Three upright walls separate the four columns of disk trays in a rack server. Sizes in mm: x from the wall's middle, rightward seen from behind, d behind the server's front, h above the floor.

1. It stands between the floor and a steel roof at h 64, and joins both permanently.
2. Trays are 106.4 wide on a 108 pitch and want 0.2 to 0.5 of play a side. Each weighs 1 kg. Their undersides lie at h 1 and h 32.5, on both sides of the wall.
3. Levers of the right-hand trays push on an edge at d 3.5, and hook behind a face at d 5.9, at h 6.5, 25.5, 38 and 57.
4. A backplane, front face at d 172.5, takes M3 screws at x +8.5, h 15.3 and 46.8. Plugging a disk loads it with 40 N.
5. Right-hand trays have a near side 19.5 high, the far one 30. Inverted trays must stop. With a tray fully in, its near side ends at d 171.2, and the wall must stop it there.
6. 6,000 a year.

Play decides the thickness: 108 − 106.4 leaves 1.6 mm between trays, so a 1 mm sheet gives 0.3 mm a side. One galvanised sheet must then serve both bays, and every tab is bent out of it. At 6,000 a year a progressive die can blank, tap and bend it all.

Six feet and six head tabs point left and right in turn, for welding to floor and roof. The feet are 1 mm thick, so their tops also carry the lower trays. Eight ledges, 12 mm wide, turn out in pairs under the upper trays. With half a tray on one ledge the stress is 5 x 5 / (12 x 1² / 6) = 12.5 MPa.

Two tapped tabs hold the backplane, and their bends stop the near sides of the right-hand trays. If one took all 40 N, its bend would see 40 x 8.5 / (9 x 1² / 6) = 227 MPa, so this spot is to be tested. Windows for the levers leave a 2.4 mm web in front, and dimples above the low tray side stop inverted trays.

CAD program (CadQuery, mm):

```python
"""Divider. x is the brief's; y = 640 - d runs towards the front, and z = h + 1 runs up."""

import math
import cadquery as cq

T = 1
R = 1
COLLAR = 1
SIDES = (-1, 1)
ROWS = (2, 33.5)
CAGE_Z = 66
MOUTH = 636.5
BACKPLANE_Y = 467.5
LEDGE_Z = ROWS[1] - T / 2
LEDGES = (500, 536, 572, 608)
KEYS, KEY = [(y, z + 23) for y in (518, 590) for z in ROWS], {"d": 3, "h": 1.5}
TAB_Z, TAB_REACH, TAB_W = [z + 14.3 for z in ROWS], 8.5, 9
TRAY_Y = 622
TRAY_H = 30
PIVOT = (-42, 10)
LEVER_H = 20
TOE = (-12.5, 2)


def fold(plane, corner, width, a, b):
    """Bent sheet whose middle runs from the corner by a along the plane's x and by b along its y."""
    i, j = math.copysign(1, a), math.copysign(1, b)
    h, r = T / 2, R + T / 2
    outer, inner = r - (R + T) / math.sqrt(2), r - R / math.sqrt(2)
    return (
        cq.Workplane(plane, origin=corner)
        .workplane(offset=-width / 2)
        .moveTo(a, -j * h)
        .lineTo(i * r, -j * h)
        .threePointArc((i * outer, j * outer), (-i * h, j * r))
        .lineTo(-i * h, b)
        .lineTo(i * h, b)
        .lineTo(i * h, j * r)
        .threePointArc((i * inner, j * inner), (i * r, j * h))
        .lineTo(a, j * h)
        .close()
        .extrude(width)
    )


def collars(points, y, thread):
    """Tapped collars, drawn out of the face at y. Their M3 screws take 0.4 N m."""
    rings = cq.Workplane("XZ", origin=(0, y, 0)).pushPoints(points).circle((thread + T) / 2).extrude(-COLLAR)
    holes = cq.Workplane("XZ", origin=(0, y + COLLAR, 0)).pushPoints(points).circle(thread / 2).extrude(COLLAR + T)
    return rings, holes


def dimple(x, y, z, d, h):
    """Cone that is pushed towards +x from the point."""
    return cq.Workplane(obj=cq.Solid.makeCone(d / 2 + h, d / 2, h, cq.Vector(x, y, z), cq.Vector(1, 0, 0)))


foot, head = 1.5 * T, CAGE_Z - 1.5 * T
divider = cq.Workplane(origin=(0, (BACKPLANE_Y + 4 + MOUTH) / 2, (foot + head) / 2)).box(
    T, MOUTH - BACKPLANE_Y - 4, head - foot - 5
)

for k, s in enumerate(SIDES * 3):  # feet and head tabs point left and right in turn
    y = 490 + 26 * k
    divider = divider.union(fold("XZ", (0, y, foot), 22, s * 11, 5))
    divider = divider.union(fold("XZ", (0, y, head), 22, -s * 11, -5))

for y, s in [(y + 9 * s, s) for y in LEDGES for s in SIDES]:  # pairs of ledges under the upper trays
    divider = divider.cut(cq.Workplane(origin=(0, y, LEDGE_Z + 2.25)).box(T, 15, 9.5))
    divider = divider.union(fold("XZ", (0, y, LEDGE_Z), 12, s * 5.5, -5))

# Windows for the levers' toes
windows = [
    (TRAY_Y + PIVOT[1] + TOE[1] + 0.1 - 8 / 2, z + TRAY_H / 2 + k * (LEVER_H - T) / 2)
    for z in ROWS
    for k in SIDES
]
divider = divider.cut(cq.Workplane("YZ", origin=(-T / 2, 0, 0)).pushPoints(windows).rect(8, 3).extrude(T))

# Keys that stop a tray which is upside down
for y, z in KEYS:
    divider = divider.union(dimple(T / 2, y, z, **KEY)).cut(dimple(-T / 2, y, z, **KEY))

# Tapped tabs that carry the backplane and stop the trays
for z in TAB_Z:
    divider = divider.union(fold("XY", (0, BACKPLANE_Y + T / 2, z), TAB_W, TAB_REACH + TAB_W / 2, 6 - T / 2))
rings, holes = collars([(TAB_REACH, z) for z in TAB_Z], BACKPLANE_Y + T, 3)
divider = divider.union(rings).cut(holes)

result = divider
```
